- Moving part of a nozzle's shut-off valve: a spring shuts it upward and the dose pushes it open.
- Datum: the seat face, depths downward, all on one axis.
- Seat: flat, with a 4.5 mm bore; a 5 × 2 O-ring seals on it.
- Housing: bore 13 down to depth 6.3, then 11.5 down to 14, then 7 down to 43. The outlet below is 3.2 mm.
- Spring: 10 outside, 9 inside, standing at depth 14. At 9.2 long it pushes with 0.68 N.
- Opening stroke 1.5 mm.
- Flow 10 mL/s of water-based solution; no passage narrower in area than the outlet.
- 2,800 a year.

At 2,800 a year this is bar work: turned in 316, with flats and ports cut afterwards.

The spring's top is at depth 4.8, so a 3 mm head leaves 1.8 mm for the O-ring. A 1.6 mm stub with a lip holds the ring and stays at least 0.2 mm off the seat, so rubber meets it first. But 0.68 N presses a 2 mm ring in by less than 0.1 mm, so the shut core sits 0.1 to 0.2 mm lower than drawn, and can open by 1.3 to 1.4 mm instead of 1.5. The passages at full opening lose nothing, as the core stops on the same step; for the full stroke the head must be 2.85 mm thick.

The head is 12.7 mm across, to run in the 13 mm bore and stop on the 11.5 mm step at depth 6.3. Four flats, 9.8 mm apart, let liquid by: about 14 mm² remains at the step when fully open, against 8 mm² at the outlet.

But 10 mL/s does not open it fully. The spring's 0.7 N on the ring's 7 mm circle, 38 mm², balances about 18 kPa, which drives that flow through 2 to 3 mm² at the seat, a gap of about 0.1 mm. So in flow the seat is narrower than the outlet, and that need is missed. Another core would not cure it: a gap of 8 mm² drops only 1.6 kPa, or 0.06 N on the ring. Either the spring must be softened to about 0.1 N, and then holds back little more than 10 cm of liquid, or a drive must pull the valve open.

A short head alone would tilt. So a 6.9 mm stem, 19 mm long, runs about 10 mm deep in the 7 mm bore. It would block that bore, so it is hollow: two 4 mm ports lead into a 4.5 mm hole of 16 mm². The ports stay above the 7 mm bore even when the valve is open.

CAD program (CadQuery, mm):

```python
"""Valve core. Its hollow stem guides it; the liquid passes the head's four flats and enters the stem by two ports; the stub carries the seal.
z = 0 is the top of the head, drawn 1.8 below the seat face with the valve shut; z points up, toward the seat."""

from math import radians, tan
import cadquery as cq

LEAD_IN = 0.5
CORE_D, CORE_FLATS, CORE_T, CORE_STEM = 12.7, 9.8, 3, (6.9, 19)  # the stem runs 10 deep in the housing's 7 mm bore
STEM_BORE, STEM_PORT_D, STEM_PORT_AT = 4.5, 4, 3.5
CORE_STUB, CORE_GROOVE = (5.8, 1.6), (5.2, 1.2)  # the stub's lip keeps the seal on


def drill(d, z, depth):
    """A drill with its point, to cut a blind hole that runs up from z."""
    top = z + depth
    return (
        cq.Workplane("XZ")
        .polyline([(0, z), (d / 2, z), (d / 2, top), (0, top + d / 2 * tan(radians(20)))])
        .close()
        .revolve(360, (0, 0), (0, 1))
    )


head = (
    cq.Workplane("XY")
    .rect(CORE_FLATS, CORE_FLATS)
    .extrude(-CORE_T)
    .intersect(cq.Workplane("XY").circle(CORE_D / 2).extrude(-CORE_T))
)
stub = (
    cq.Workplane("XY")
    .circle(CORE_GROOVE[0] / 2)
    .extrude(CORE_GROOVE[1])
    .faces(">Z")
    .workplane()
    .circle(CORE_STUB[0] / 2)
    .extrude(CORE_STUB[1] - CORE_GROOVE[1])
)
stem = (
    cq.Workplane("XY")
    .circle(CORE_STEM[0] / 2)
    .extrude(-CORE_T - CORE_STEM[1])
    .faces("<Z")
    .edges()
    .chamfer(LEAD_IN)
)
ports = (
    cq.Workplane("YZ", origin=(0, 0, -CORE_T - STEM_PORT_AT))
    .circle(STEM_PORT_D / 2)
    .extrude(CORE_STEM[0], both=True)
)

core = (
    head.union(stub)
    .union(stem)
    .cut(drill(STEM_BORE, -CORE_T - CORE_STEM[1], CORE_STEM[1] - STEM_PORT_AT + STEM_PORT_D / 2))
    .cut(ports)
)

result = core
```
